A strip is wanted to cover the 18 mm front edge of a cabinet's top over its left wing and, turned over, the floor's front edge at the right: two per cabinet, 4,000 a year. From the cabinet's outer side it runs 438.5 mm inward, where it butts squarely against the side of the projecting centre. At the outer corner it meets an upright strip at 90 degrees in the plane of the front; that one will copy whatever section is chosen here, and the two must turn the corner with no end grain showing, under paint, in heated rooms and with everyday knocks.

To turn a corner without end grain, two strips of one section must meet in a mitre. This end is therefore cut at 45 degrees in the plane of the front, which leaves the outer edge 438.5 mm long and the inner one 420.5. The other end is square for its butt joint.

The section is 18 mm high, like the board, and 12 mm deep, with both front edges rounded to 8 mm so that a knock meets no sharp corner. Half a turn carries the mitre to the opposite corner, so one piece serves the top left and the bottom right.

I choose ash for its hardness. The profile is moulded in long lengths and sawn to size, and the flat rear face is glued along the whole board edge, with no fastener to show through the paint.

CAD program (CadQuery, mm):

```python
"""Left hand nosing, lying on its glue face, with the origin at the middle of its length.

As it sits at the top left, -X points to the cabinet's outer side, +Y up and +Z to the front.
"""

import cadquery as cq

DOOR_W = 421
GAP = 3
BOARD = 18
NOSE_R = 8
LIP_L = 900
NOSE = 12
WING_W = DOOR_W + 2 * GAP
CENTRE_W = 2 * DOOR_W + 3 * GAP
STEP_X = CENTRE_W / 2 + BOARD
HALF_W = STEP_X + WING_W + BOARD
NOSING_L = HALF_W - LIP_L / 2

moulding = (
    cq.Workplane("XY")
    .box(NOSING_L, BOARD, NOSE, centered=(True, True, False))
    .faces(">Z")
    .edges("|X")
    .fillet(NOSE_R)
)

mitre = (
    cq.Workplane("XY")
    .polyline([
        (-NOSING_L / 2, BOARD / 2),
        (-NOSING_L / 2, -BOARD / 2),
        (-NOSING_L / 2 + BOARD, -BOARD / 2),
    ])
    .close()
    .extrude(NOSE)
)

result = moulding.cut(mitre)
```
